This is the fixed part of a drone's camera mount; 100 a year. Datums are the upright pan axis and the camera's centre.

- Four rubber dampers, 14 mm across with M3 threads, end at height 47. They stand 31 mm either side, 17 ahead and 45 behind.
- The pan motor is 27 mm across and 13 long, with its fixed face up at height 52. It has M2.5 threads 8 mm either side, a 6 mm hollow shaft and terminals 9 mm aft.
- A 38 x 26 mm control board lies centred 36 mm behind.
- The turning arm carries a peg at 14 to 15.5 mm radius, 15° wide, between heights 39 and 42. With the camera ahead it stands 25° left of straight aft. It must stop 2° beyond 150° of pan each way.

The bars above are at height 74. The hung mass is 0.25 kg, landings reach 3 g, and the motor can push with 0.15 N m.

A plate, a motor cup and a curved stop in one piece, a hundred times a year: that suits PA12 printed from powder, with no tool to pay for.

The 3 mm plate lies under the dampers, from height 44 to 47. It is cut down to four 16 mm wide arms and a pad for the control board. The load is only about 7 N in a 3 g landing.

The motor hangs in a cup with a 4 mm floor above it. Holes in that floor pass two screws, the leads to the hollow shaft and those to the terminals.

The cup's lower rim holds the stop. A track between 13.5 and 16 mm radius gives the peg 0.5 mm of play each side. It runs for 304° of travel plus the peg's own 15°, which leaves 41° of solid rim as the stop. At full torque the peg presses on it with only 0.15 / 0.0148 = 10 N. The cup is 36 mm across so that 2 mm of wall remains outside the track.

The part in CadQuery (millimetres):

```python
"""Gimbal base."""

import math

import cadquery as cq

CLEAR = {2.2: 2.5, 2.5: 2.9, 2.9: 3.3, 3: 3.4, 4: 4.5}  # clearance holes
CAMERA_Y = -14
DRIVE_D = 27
DRIVE_H = 13
DRIVE_BORE = 6
DRIVE_SCREW = 8
PAN_CUP_D = 36
CUP_FLOOR = 4
PAN_Z = 39
PAN_RANGE = (-150, 150)
PEG_R, PEG_ARC, PEG_H, PEG_PLAY, OVERRUN = (14, 15.5), 15, 3, 0.5, 2
PAN_PEG = 115
GROOVE_W = 5.4
TERMINAL_R = 9
GIMBAL_PLATE_Z = 44
GIMBAL_PLATE_T = 3
DAMPER_XY = 31
DAMPER_D = 14
BOTH = (1, -1)

CORNERS = [(sx, sy) for sy in BOTH for sx in BOTH]
DAMPERS = [(sx * DAMPER_XY, sy * DAMPER_XY) for sx, sy in CORNERS]
PAN_DRIVE = PAN_Z + DRIVE_H  # the motor hangs down from here
BASE_SCREWS = [(s * DRIVE_SCREW, 0) for s in BOTH]


def level(z):
    return cq.Workplane("XY", origin=(0, 0, z))


def drive_cup(drive, d):
    """A cup round a gimbal motor, with the floor that its base is screwed to."""
    return level(drive + CUP_FLOOR).circle(d / 2).extrude(-(DRIVE_H - 1 + CUP_FLOOR))


def drive_room(drive):
    room = level(drive).circle((DRIVE_D + 0.3) / 2).extrude(-4)
    room = room.union(level(drive - 4).circle((DRIVE_D + 1) / 2).extrude(-(DRIVE_H - 5)))
    floor_holes = (
        level(drive)
        .circle(DRIVE_BORE / 2)
        .pushPoints([(0, TERMINAL_R)])
        .circle((GROOVE_W - 0.4) / 2)
        .pushPoints(BASE_SCREWS)
        .circle(CLEAR[2.5] / 2)
        .extrude(CUP_FLOOR)
    )
    return room.union(floor_holes)


def sector(drive, radii, heights, middle, arc):
    """A part of a ring round a gimbal motor's axis."""
    corners = [(radii[i], drive - heights[k]) for i, k in ((0, 0), (1, 0), (1, 1), (0, 1))]
    # the motor hangs upside down, so its angles run the other way, from -x
    return (
        cq.Workplane("XZ")
        .polyline(corners)
        .close()
        .revolve(arc, (0, 0, 0), (0, 1, 0))
        .rotate((0, 0, 0), (0, 0, 1), 180 - middle - arc / 2)
    )


def stop_track(drive, heights, peg, swing):
    """The way of a peg that stands at that angle and swings between two angles from there."""
    radii = PEG_R[0] - PEG_PLAY, PEG_R[1] + PEG_PLAY
    return sector(drive, radii, heights, peg + sum(swing) / 2, swing[1] - swing[0] + 2 * OVERRUN + PEG_ARC)


GIMBAL_BOARD, GIMBAL_BOARD_Y = (38, 26), 36
BELL_PEG = (DRIVE_H - PEG_H, DRIVE_H)
CUP_TRACK = (BELL_PEG[0] - PEG_PLAY, DRIVE_H)

pads = [(x, y - CAMERA_Y) for x, y in DAMPERS]
base = (
    level(GIMBAL_PLATE_Z)
    .center(0, GIMBAL_BOARD_Y)
    .rect(GIMBAL_BOARD[0] + 6, GIMBAL_BOARD[1] + 4)
    .extrude(GIMBAL_PLATE_T)
    .edges("|Z")
    .fillet(3)
)
for x, y in pads:
    arm = (
        level(GIMBAL_PLATE_Z)
        .center(x / 2, y / 2)
        .slot2D(math.hypot(x, y) + DAMPER_D + 2, DAMPER_D + 2, math.degrees(math.atan2(y, x)))
        .extrude(GIMBAL_PLATE_T)
    )
    base = base.union(arm)

base = (
    base.union(drive_cup(PAN_DRIVE, PAN_CUP_D))
    .cut(drive_room(PAN_DRIVE))
    .cut(stop_track(PAN_DRIVE, CUP_TRACK, PAN_PEG, PAN_RANGE))
    .cut(level(GIMBAL_PLATE_Z).pushPoints(pads).circle(CLEAR[3] / 2).extrude(GIMBAL_PLATE_T))
)

result = base
```
